- Holds a 70 g zoom camera block inside a tilting head, with its lens on the head's axis, at any angle and through knocks.
- Datum: head centre, y rearward along the lens axis, z up.
- Camera block: 31 mm wide, flat underside at z = −18 from y = −20 to 18, with M2 threads 4 mm deep at x = ±9, y = 13.
- Head shell: a flat facing rearward at y = 1, with M2 threads at x = ±5.5, z = −25.
- Room: x = ±16, z down to −28.5, y back to 22. The only way in for a key is from behind.
- Dry inside. Sixty a year.

Two flat faces at right angles have to meet, one under the block and one against the shell, so the part is an angle. It is milled from 6061 bar, which gives both faces their position directly and a square inner corner, with no bend to correct at sixty pieces.

The shelf under the block is 3 mm thick, 18 mm long and 29 mm wide. Its two M2 screws come up from below and are countersunk. The foot is 4 mm thick and reaches down to z = −28. Its screws sit at z = −25, with their heads below the shelf, so a key passes straight in from behind with the camera already mounted. Clearance holes of 2.4 mm in the foot let the lens be centred before the screws are tightened.

The model, in build123d:

```python
"""Zoom bracket."""

import math
from collections import namedtuple
from build123d import *

CLEARANCE = {2: 2.4, 2.5: 2.9, 3: 3.4, 4: 4.5, 5: 5.5}
DRILL_POINT = 140
NY = (0, -1, 0)
PZ = (0, 0, 1)
BLOCK_FLOOR, BLOCK_FOOT_Y, BLOCK_SCREWS, BLOCK_FOOT_SCREWS = -18, 1, [(-9, 13), (9, 13)], [(-5.5, -25), (5.5, -25)]  # zoom block
Bore = namedtuple("Bore", "at way d depth through thread pitch ream sink head", defaults=(True, 0, 0, False, 0, None))


def clear(at, way, m, depth, head=None):
    """Clearance hole for a screw; head is a counterbore's diameter and depth."""
    return Bore(at, way, CLEARANCE[m], depth, head=head)


def sunk(at, way, m, depth):
    """Clearance hole with the countersink for ISO 10642."""
    return Bore(at, way, CLEARANCE[m], depth, sink=round(2.24 * m + 0.1, 1))


def pilot(hole):
    """The drill that goes before the tap or reamer."""
    return round((hole.d - hole.pitch) * 20) / 20 if hole.thread else hole.d - 0.2 * hole.ream


def bores(holes):
    for hole in holes:
        r, drill_r = hole.d / 2, pilot(hole) / 2
        if hole.head:
            rim = [(hole.head[0] / 2, 0), (hole.head[0] / 2, hole.head[1]), (r, hole.head[1])]
        else:
            rim = [(hole.sink / 2, 0), (r, hole.sink / 2 - r)] if hole.sink else [(r, 0)]
        if hole.through:
            tip = [(r, hole.depth), (0, hole.depth)]
        else:
            full, end = hole.thread or hole.depth, hole.depth + 0.7 * hole.ream
            tip = [(r, full), (drill_r, full), (drill_r, end), (0, end + drill_r / math.tan(math.radians(DRILL_POINT / 2)))]
        outline = Plane(hole.at, z_dir=hole.way) * Plane.XZ.location * rounded([(0, 0), *rim, *dict.fromkeys(tip)])
        revolve(outline, axis=Axis(hole.at, hole.way), mode=Mode.SUBTRACT)


def rounded(corners):
    """A face through corners (x, y), or (x, y, radius) where they are round."""
    edges, ends = [], []
    for before, here, after in zip(corners[-1:] + corners[:-1], corners, corners[1:] + corners[:1]):
        p = Vector(here[:2])
        if len(here) == 2:
            ends.append((p, None, p))
            continue
        a, b = (Vector(before[:2]) - p).normalized(), (Vector(after[:2]) - p).normalized()
        half = math.radians(a.get_angle(b)) / 2
        back = here[2] / math.tan(half)
        ends.append((p + a * back, p + (a + b).normalized() * (here[2] / math.sin(half) - here[2]), p + b * back))
    for (start, middle, end), (following, _, _) in zip(ends, ends[1:] + ends[:1]):
        if middle:
            edges.append(Edge.make_three_point_arc(start, middle, end))
        if (following - end).length > 1e-6:
            edges.append(Edge.make_line(end, following))
    return Face(Wire(edges))


def on_x(x):
    """Sketch plane across X: its axes are y and z."""
    return Plane.YZ.offset(x)


def pad(face, plane, height, mode=Mode.ADD):
    extrude(plane * face, amount=abs(height), dir=plane.z_dir * math.copysign(1, height), mode=mode)


BLOCK_BOLTS = [sunk((x, y, BLOCK_FLOOR - 3), PZ, 2, 3) for x, y in BLOCK_SCREWS]
BLOCK_FOOT_BOLTS = [clear((x, BLOCK_FOOT_Y + 4, z), NY, 2, 4) for x, z in BLOCK_FOOT_SCREWS]
BLOCK_BRACKET_HOLES = [*BLOCK_BOLTS, *BLOCK_FOOT_BOLTS]

with BuildPart() as bracket:
    angle = [(BLOCK_FOOT_Y, -28), (BLOCK_FOOT_Y + 4, -28), (BLOCK_FOOT_Y + 4, BLOCK_FLOOR - 3), (19, BLOCK_FLOOR - 3), (19, BLOCK_FLOOR), (BLOCK_FOOT_Y, BLOCK_FLOOR)]
    pad(rounded(angle), on_x(-14.5), 29)
    bores(BLOCK_BRACKET_HOLES)

result = bracket.part
```
